Two of these gears in each robot, 80 a year, turn the cross shafts that raise and lower its climbing arms at about 4 rpm, with 90 N m rated and 135 N m peak in both directions. Each sits on a 20 mm shaft with two opposite 6 mm parallel keys, 40 mm long, and meshes with a 17-tooth pinion of module 2, 50 mm away. Two bush flanges 41 mm apart face its ends; measured from the first, the pinion's teeth reach from −1.2 to 28.2 mm. The housing leaves a bore of 84 mm round the gear, but from 28.5 to 38.5 mm the ring that holds the pinion's outer bearing reaches into it, to 29 mm from the gear's axis. The gear runs greased inside a dry hull.

A centre distance of 50 mm at module 2 leaves 33 teeth for the wheel, and a ratio of 1.94.

At peak the teeth carry 135 / 0.033 = 4.1 kN. On a 26 mm face that is about 210 MPa at the root, a comfortable load for case-hardened 16MnCr5. The blank is turned, hobbed, then hardened. The pinion is wider on both sides, so the whole face stays in mesh as the shaft floats.

The keys need more length than the teeth do. A 34 mm hub carries the bore on to 40 mm, and two keyways share the torque: 6.75 kN each, or about 80 MPa on the key's flank. The same 40 mm fills the space between the bush flanges with 1 mm of play, so the gear needs no clip.

Ten 9 mm holes take out about 130 g and leave a 4 mm rim under the teeth.

CAD program (build123d, mm):

```python
"""Flipper gear. z runs along the shaft, outward from the robot's middle: the first bush flange lies at z = 85.5, and HUB_START is the end of the wheel hub that holds the second bush."""

import math
from typing import NamedTuple
from build123d import *

BOTH = (-1, 1)
CUT = Mode.SUBTRACT
LEAD_IN = 0.5


def polar(radius, angle):
    return radius * math.cos(math.radians(angle)), radius * math.sin(math.radians(angle))


class Gears(NamedTuple):
    module: float
    wheel: int
    pinion: int

    @property
    def centres(self):
        return self.module * (self.wheel + self.pinion) / 2


FLIPPER_GEARS = Gears(2, 33, 17)
BACKLASH = 0.08
SHAFT_D = 20
SHAFT_KEY = 6
HUB_START = 128
FLIPPER_GEAR_SPAN = (86, 112)
HULL = Location()


def block(x, y, z, radius=0, mode=Mode.ADD, on=HULL):
    """A block between the given limits; radius rounds the corners that run along z."""
    with BuildSketch(Plane(on * Pos(sum(x) / 2, sum(y) / 2, min(z)))) as plan:
        if radius:
            RectangleRounded(abs(x[1] - x[0]), abs(y[1] - y[0]), radius)
        else:
            Rectangle(abs(x[1] - x[0]), abs(y[1] - y[0]))
    extrude(plan.sketch, amount=abs(z[1] - z[0]), mode=mode)


def about(half, middle=0):
    return middle - half, middle + half


def layer(sketch, z0, z1, mode=Mode.ADD, on=HULL):
    extrude(on * Pos(0, 0, min(z0, z1)) * sketch, amount=abs(z1 - z0), dir=Plane(on).z_dir, mode=mode)


def boss(d, z0, z1, points=((0, 0),), on=HULL, mode=Mode.ADD):
    with Locations(*[on * Pos(x, y, (z0 + z1) / 2) for x, y in points]):
        Cylinder(d / 2, abs(z1 - z0), mode=mode)


def bore(d, z0, z1, points=((0, 0),), on=HULL):
    boss(d, z0, z1, points, on, CUT)


def turned(outside, inside=(), edge=LEAD_IN):
    """Revolves steps of (diameter, from, to) about z, with a lead-in on each outer corner that has room for one."""
    inside = inside or [(0, outside[0][1], outside[-1][2])]
    corners = [Vector(d / 2, z) for d, *ends in outside for z in ends] + [Vector(d / 2, z) for d, *ends in inside for z in ends][::-1]
    points = []
    for before, here, after in zip(corners[-1:] + corners, corners, corners[1:] + corners[:1]):
        a, b = before - here, after - here
        if edge and here.X and b.cross(a).Z > 0 and min(a.length, b.length) > 2 * edge + 0.3:
            points += [here + a.normalized() * edge, here + b.normalized() * edge]
        else:
            points.append(here)
    with BuildSketch(Plane.XZ) as section:
        Polygon(*points, align=None)
    revolve(section.sketch, Axis.Z)


def keyway_top(d, width=SHAFT_KEY):
    return d / 2 + width / 2 - 0.2


def half_tooth(module, teeth, radius):
    """Half the angle, in radians, that an involute tooth of 20 degrees spans at that radius."""
    pitch_r, pressure = module * teeth / 2, math.radians(20)
    roll = math.acos(min(1, pitch_r * math.cos(pressure) / radius))
    return (math.pi * module / 2 - BACKLASH) / (2 * pitch_r) + math.tan(pressure) - pressure - math.tan(roll) + roll


def spur_teeth(module, teeth, z0, z1):
    """Cuts the gaps into a blank, so that a tooth stands on +x."""
    pitch_r = module * teeth / 2
    root, beyond = pitch_r - 1.25 * module, pitch_r + 1.2 * module
    start = max(root, pitch_r * math.cos(math.radians(20)))
    point = lambda r: polar(r, 180 / teeth - math.degrees(half_tooth(module, teeth, r)))
    flank = [point(start + (beyond - start) * (k / 5) ** 1.5) for k in range(6)]
    with BuildSketch() as gap:
        with BuildLine():
            for s in BOTH:
                Spline(*[(x, s * y) for x, y in flank])
                if start > root:
                    Line(*[(x, s * y) for x, y in (point(root), flank[0])])
            for x, y in (point(root), flank[-1]):
                Line((x, -y), (x, y))
        make_face()
    with BuildSketch() as gaps:
        with PolarLocations(0, teeth, 180 / teeth):
            add(gap.sketch)
    layer(gaps.sketch, z0, z1, CUT)


def tip_diameter(gears, teeth):
    return gears.module * (teeth + 2)


(start, stop), end = FLIPPER_GEAR_SPAN, HUB_START - 2
with BuildPart() as gear:
    turned([(tip_diameter(FLIPPER_GEARS, FLIPPER_GEARS.wheel), start, stop), (34, stop, end)], [(SHAFT_D + 0.02, start, end)])
    spur_teeth(FLIPPER_GEARS.module, FLIPPER_GEARS.wheel, start, stop)
    block(about(keyway_top(SHAFT_D)), about(SHAFT_KEY / 2), (start, end), mode=CUT)  # two keyways DIN 6885
    bore(9, start, stop, [polar(22, 18 + 36 * k) for k in range(10)])

result = gear.part
```
